Owners lift this open-topped box out of a floor robot, empty it and rinse it; it needs about 300 ml of room. Sizes in mm, z from the floor, front at -x. Its well is x -59 to 103 and y ±61, with a shelf at z 41; ahead of x -9 it is open down to z 18, and beside the box, within x ±36, there is 17 more room above z 47. Dirty air enters from below at x -45 through a slot 75 × 5.5, sealed at z 18, and leaves at x 40 through a seal at z 41 with an inside diameter of 33. A filter frame drops in over that outlet, with a skirt of 87.75 × 86.75 under a flange of 93 × 92; it has its seat at z 50 and hooks under the outlet's edge. A separate cover closes the box at z 62 with a loop on each side. The seals push up with 3.5 N; two sprung latches of the well, 12 wide at x 5, hold the cover down against them and stand beside the box from y ±60.15 at z 41, leaning out to ±60.37 at z 62. Quantity: 200,000 a year.

Rinsing, knocks and snap catches suit polypropylene, moulded with 1.5 mm walls that draft by 1°.

The box fills its well with 1 mm all round, but 0.4 mm at the latches: shallow above the shelf, and down to z 18 in front, where most of the dirt falls. After the filter with its frame and seat and the inlet are taken off, about 350 ml remains.

A chimney round the inlet rises to z 48, so that dirt does not fall back when the fan stops. It holds back only what lies below its top, about 150 ml. A flap would hold more, but hair would jam it.

The outlet is 30 mm wide, inside the seal, with a bevelled edge for the filter frame's hooks. A raised wall up to z 50 seats the frame.

In the middle of each long side a catch, 7 mm wide at its lower edge, stands out 1.1 mm beyond the rim at z 53, where the well is wide enough. Its ramp starts flush at the rim, to lead the cover's loop on.

CAD program (CadQuery, mm):

```python
"""Dust box."""

import cadquery as cq

DRAFT, PIN_DRAFT, SHUT_OFF = 1, 0.6, 3  # on walls, on the chimney, and where the mould's halves shut on each other
THIN = 1.5  # wall of the box
INNER_ROUND = 0.6
FAN_X = 40
SLOT_X = -45
SLOT_LONG = 75
SLOT_WIDE = 5.5
SLOT_BOW = 1.5
BIN_FRONT_X, BIN_STEP_X, BIN_REAR_X, BIN_HALF, BIN_ROUND = -58, -10, 102, 60, 20
BIN_LOW_Z, SHELF_Z, BIN_TOP_Z, CHIMNEY_Z, OUTLET_D, OUTLET_BEVEL = 18, 41, 62, 48, 30, 1
BIN_CATCH_X = (BIN_FRONT_X + BIN_REAR_X) / 2  # in the middle, so that the cover fits either way round
BIN_CATCH_Z = 53
BIN_CATCH_WIDE = 8
BIN_CATCH_OUT = 1.1
FILTER_LONG = 88
FILTER_WIDE = 87
FILTER_SEAT_Z = 50


def drafted(sketch, z0, z1, draft=DRAFT, x=0):
    """The sketch at z0 drawn to z1, narrowing by the draft on its way."""
    return cq.Workplane("XY", origin=(x, 0, z0)).placeSketch(sketch).extrude(z1 - z0, taper=draft)


def pocket(sketch, z0, z1, x=0):
    """A drafted room whose floor at z1 runs into its walls with a radius."""
    return drafted(sketch, z0, z1, x=x).faces("<Z").edges().fillet(INNER_ROUND)


def bin_outline(grow, deep=False):
    """The dust box at its rim, or only its deep front part."""
    rear_x, rear_r = (BIN_STEP_X, 6) if deep else (BIN_REAR_X, BIN_ROUND)
    return (
        cq.Sketch()
        .push([((BIN_FRONT_X + rear_x) / 2, 0)])
        .rect(rear_x - BIN_FRONT_X + 2 * grow, 2 * (BIN_HALF + grow))
        .reset()
        .vertices("<X")
        .fillet(BIN_ROUND + grow)
        .reset()
        .vertices(">X")
        .fillet(rear_r + grow)
        .reset()
    )


def slot_outline(grow):
    """The suction slot: straight behind, bowed in front."""
    front, rear, half = -SLOT_WIDE / 2 - grow, SLOT_WIDE / 2 + grow, SLOT_LONG / 2 + grow
    return (
        cq.Sketch()
        .segment((front + SLOT_BOW, -half), (rear, -half))
        .segment((rear, half))
        .segment((front + SLOT_BOW, half))
        .arc((front + SLOT_BOW, half), (front, 0), (front + SLOT_BOW, -half))
        .assemble()
        .vertices()
        .fillet(1.5 + grow)
        .reset()
    )


def filter_outline(grow):
    return (
        cq.Sketch()
        .rect(FILTER_LONG + 2 * grow, FILTER_WIDE + 2 * grow)
        .vertices()
        .fillet(10 + grow)
        .reset()
    )


box = drafted(bin_outline(0), BIN_TOP_Z, SHELF_Z)
box = box.union(drafted(bin_outline(0, deep=True), BIN_TOP_Z, BIN_LOW_Z))

# Two catches whose ramps start flush at the rim
catch_y = BIN_HALF + BIN_CATCH_OUT
rim_strip = (
    cq.Workplane("XY", origin=(BIN_CATCH_X, BIN_HALF + 2.5, BIN_TOP_Z))
    .rect(BIN_CATCH_WIDE, 7)
    .extrude(BIN_CATCH_Z - BIN_TOP_Z, taper=SHUT_OFF)
)
catch = (
    cq.Workplane("YZ", origin=(BIN_CATCH_X, 0, 0))
    .polyline([
        (BIN_HALF - 1, BIN_TOP_Z),
        (BIN_HALF, BIN_TOP_Z),
        (catch_y, BIN_CATCH_Z + 1),
        (catch_y, BIN_CATCH_Z),
        (BIN_HALF - 1, BIN_CATCH_Z),
    ])
    .close()
    .extrude(BIN_CATCH_WIDE, both=True)
    .intersect(rim_strip)
)
box = box.union(catch).union(catch.mirror("XZ"))

box = box.cut(drafted(bin_outline(-THIN), BIN_TOP_Z, SHELF_Z + THIN))
box = box.cut(pocket(bin_outline(-THIN, deep=True), BIN_TOP_Z, BIN_LOW_Z + THIN))

# The chimney keeps dirt from falling back; clean air leaves through the filter's seat
box = box.union(drafted(slot_outline(THIN), BIN_LOW_Z + THIN, CHIMNEY_Z, PIN_DRAFT, SLOT_X))
box = box.cut(drafted(slot_outline(0), BIN_LOW_Z, CHIMNEY_Z, PIN_DRAFT, SLOT_X))
box = box.union(drafted(filter_outline(THIN + 0.1), SHELF_Z + THIN, FILTER_SEAT_Z, x=FAN_X))
box = box.cut(pocket(filter_outline(0), FILTER_SEAT_Z, SHELF_Z + THIN, FAN_X))
outlet = (
    cq.Workplane("XZ", origin=(FAN_X, 0, 0))
    .polyline([
        (0, SHELF_Z),
        (OUTLET_D / 2 + OUTLET_BEVEL, SHELF_Z),
        (OUTLET_D / 2, SHELF_Z + OUTLET_BEVEL),
        (OUTLET_D / 2, SHELF_Z + THIN),
        (0, SHELF_Z + THIN),
    ])
    .close()
    .revolve(360, (0, 0), (0, 1))
)
box = box.cut(outlet)

result = box
```
